The drive axle of our glazing robot sits between two upright carrier plates, and its front is open to stones and boots. Close it.

Heights are from the ground, widths from the machine's centre plane.
- The carrier plates' outer faces are at 257 mm on each side. Their front edges lie in one upright plane.
- Behind that plane are four M8 threads, at 221 mm left and right, 205 and 233 mm high.
- The tyres' inner faces are at 279 mm and move with the axle.
- The hood's lower edge is 286 mm high. The axle slides 50 mm each way beneath it.
- Nothing may hang below 100 mm.

Allow for a knock of 1 kN in the middle. Mud and water are constant. Sixty a year.

A flat plate does this job, so it is laser-cut from 6 mm S235 and painted, with no fold.

It is 514 mm wide, flush with the carrier's outer faces, which leaves 22 mm to each tyre. It reaches from 120 to 283 mm above the ground: 20 mm over the clearance limit, and 3 mm under the hood, so it passes freely as the axle shifts.

The 1 kN knock between screws 442 mm apart bends it with 1,000 × 442 / 4 = 110 N·m. Over a section of 163 × 6 mm that is 113 MPa, about half of yield.

Four 9 mm holes clear the M8 screws and allow for the welded carriers' tolerance. The corners have a 6 mm radius and the outline is broken by 0.3 mm, since hands reach here when the plate comes off.

The model, in build123d:

```python
"""Front plate."""

import math
from build123d import *

EDGE_BREAK, OPEN_HOLE = 0.3, 32  # on pieces too large to tumble, the edges that a hand meets are broken so much, and those of holes from this size up
CARRIER_Y = 245
CARRIER_T = 12
CARRIER_LOW = 120
CARRIER_TOP = 283
CARRIER_OUT = CARRIER_Y + CARRIER_T
FRONT_BOLTS, FRONT_T = [(221, 205), (221, 233)], 6
CLEAR = {4: 4.5, 5: 5.5, 6: 6.6, 8: 9, 10: 11, 12: 13.5}
Z = Vector(0, 0, 1)
SIDES = (-1, 1)
LOW = (Align.CENTER, Align.CENTER, Align.MIN)


def outline(*corners):
    """A face inside corners given anticlockwise: (x, y), (x, y, fillet radius) or (x, y, r, "arc") for an arc of radius r round that point."""
    centres = [Vector(c[:2]) for c in corners]
    radii = [c[2] if len(c) == 4 else 0 for c in corners]
    runs = []
    for k in range(len(corners)):
        a, b, ra, rb = centres[k - 1], centres[k], radii[k - 1], radii[k]
        way = (b - a).normalized().rotate(Axis.Z, math.degrees(math.asin((ra - rb) / (b - a).length)))
        runs.append([a + way.cross(Z) * ra, b + way.cross(Z) * rb, way])
    for corner, before, after in zip(corners, runs, runs[1:] + runs[:1]):
        if len(corner) == 3:
            cut = corner[2] * math.tan(math.radians(before[2].get_angle(after[2])) / 2)
            before[1], after[0] = before[1] - before[2] * cut, after[0] + after[2] * cut
    with BuildSketch() as face:
        with BuildLine():
            for corner, before, after in zip(corners, runs, runs[1:] + runs[:1]):
                Line(*before[:2])
                if len(corner) > 2:
                    TangentArc(before[1], after[0], tangent=before[2])
        make_face()
    return face.sketch


def rectangle(x0, x1, y0, y1, r=0):
    return outline(*[(x, y, r) if r else (x, y) for x, y in ((x0, y0), (x1, y0), (x1, y1), (x0, y1))])


def plate(t, shape, *holes):
    """A flat piece from z = 0 to t; each hole is a diameter followed by its places."""
    with BuildPart() as part:
        extrude(shape, t, dir=Z)
        for d, *places in holes:
            with Locations(*places):
                Cylinder(d / 2, t, align=LOW, mode=Mode.SUBTRACT)
    return part.part


def rims(part, way=Axis.Z):
    """The outlines of a piece's two outermost faces across this axis, and their holes that a finger or a hose passes."""
    levels = part.faces().filter_by(way).group_by(way)
    faces = levels[0] + levels[-1]
    wires = [face.outer_wire() for face in faces] + [hole for face in faces for hole in face.inner_wires() if round(hole.length / math.pi) >= OPEN_HOLE]
    return [e for wire in wires for e in wire.edges()]


def break_edges(edges, edge):
    """Breaks these edges of the part being built; edge = 0 leaves the blank as it is cut."""
    if edge:
        chamfer(edges, edge)


def dressed(blank, edge):
    """A flat piece with its rims broken on both faces."""
    with BuildPart() as part:
        add(blank)
        break_edges(rims(part), edge)
    return part.part


edge = EDGE_BREAK

shape = rectangle(-CARRIER_OUT, CARRIER_OUT, CARRIER_LOW, CARRIER_TOP, 6)

result = dressed(plate(FRONT_T, shape, (CLEAR[8], *[(s * y, z) for y, z in FRONT_BOLTS for s in SIDES])), edge)
```
